A cover on the back of a robot's elbow comes off whenever the motor behind it is serviced. Design its seal. It must keep out coolant spray and a short dip.

The joint is flat. From the middle of its lower edge, x across and y up, its outline is a tapering four-sided shape with 16 mm corner radii, centred at (±41, 16) and (±36, 108.5). The casing offers a face 4 mm wide inside that outline; the cover's wall is 2.5 mm thick.

Four M4 screws pass at (±47, 11) and (±42.5, 113.5). Round each, a boss of 7 mm on the cover meets the casing and leaves a gap of 1.3 mm elsewhere. The casing's face and the cover's rim both widen there into pads 14 mm across, centred on the screw. The screws' holes are open to the outside. Quantity: 3,000 a year.

With the gap fixed at 1.3 mm, I choose a foam that fills it with a moderate squeeze: 2 mm closed-cell sheet, pressed together by 35%. It needs little force, so four screws are enough for a thin cover. The sheet is self-adhesive and stays on the cover when that is taken off.

The band is 4 mm wide, the full width of the casing's face. The screws lie in the corners, and their holes let water in. So the band swells there into eyes that reach 5.7 mm from each screw's centre and run out to the edge. Each has a 7 mm hole for the boss.

The piece is 114 mm wide at the bottom, 104 at the top and 124.5 high. A steel-rule die cuts it in one stroke.

The model, in CadQuery:

```python
"""Casing gasket."""

import math
import cadquery as cq

GASKET = 2
GASKET_LAND = 4
GASKET_STOP = {3: 6, 4: 7}  # a boss round each screw sets the gap


def outline(circles, inset=0):
    """A closed wire that runs anticlockwise round circles (x, y, radius); a negative radius is a hollow curve."""
    arcs = [(cq.Vector(x, y), r - inset) for x, y, r in circles]
    lines = []
    for (a, ra), (b, rb) in zip(arcs, arcs[1:] + arcs[:1]):
        turn = math.atan2((b - a).y, (b - a).x) - math.acos((ra - rb) / (b - a).Length)
        normal = cq.Vector(math.cos(turn), math.sin(turn))
        lines.append((a + normal * ra, b + normal * rb))
    start = lines[0][0]
    wire = cq.Workplane("XY").moveTo(start.x, start.y)
    for (_, q), (following, _) in zip(lines, lines[1:] + lines[:1]):
        wire = wire.lineTo(q.x, q.y).tangentArcPoint((following.x, following.y), relative=False)
    return wire.close()


BACK_OUTLINE = [(41, 16, 16), (36, 108.5, 16), (-36, 108.5, 16), (-41, 16, 16)]
BACK_SPOTS = [(47, 11, -90), (-47, 11, -90), (42.5, 113.5, 90), (-42.5, 113.5, 90)]  # x, y, way to the edge in degrees
outer = outline(BACK_OUTLINE).extrude(GASKET)
inner = outline(BACK_OUTLINE, GASKET_LAND).extrude(GASKET)
spots = BACK_SPOTS
m = 4

eye = GASKET_STOP[m] / 2 + 2.2
piece = outer.cut(inner)
for x, y, toward in spots:
    lug = outline([(0, 0, eye), (12, 0, eye + 1)]).extrude(GASKET)
    piece = piece.union(lug.rotate((0, 0, 0), (0, 0, 1), toward).translate((x, y, 0)))
piece = piece.intersect(outer)

holes = (
    cq.Workplane("XY")
    .pushPoints([(x, y) for x, y, _ in spots])
    .circle(GASKET_STOP[m] / 2)
    .extrude(GASKET)
)

result = piece.cut(holes)
```
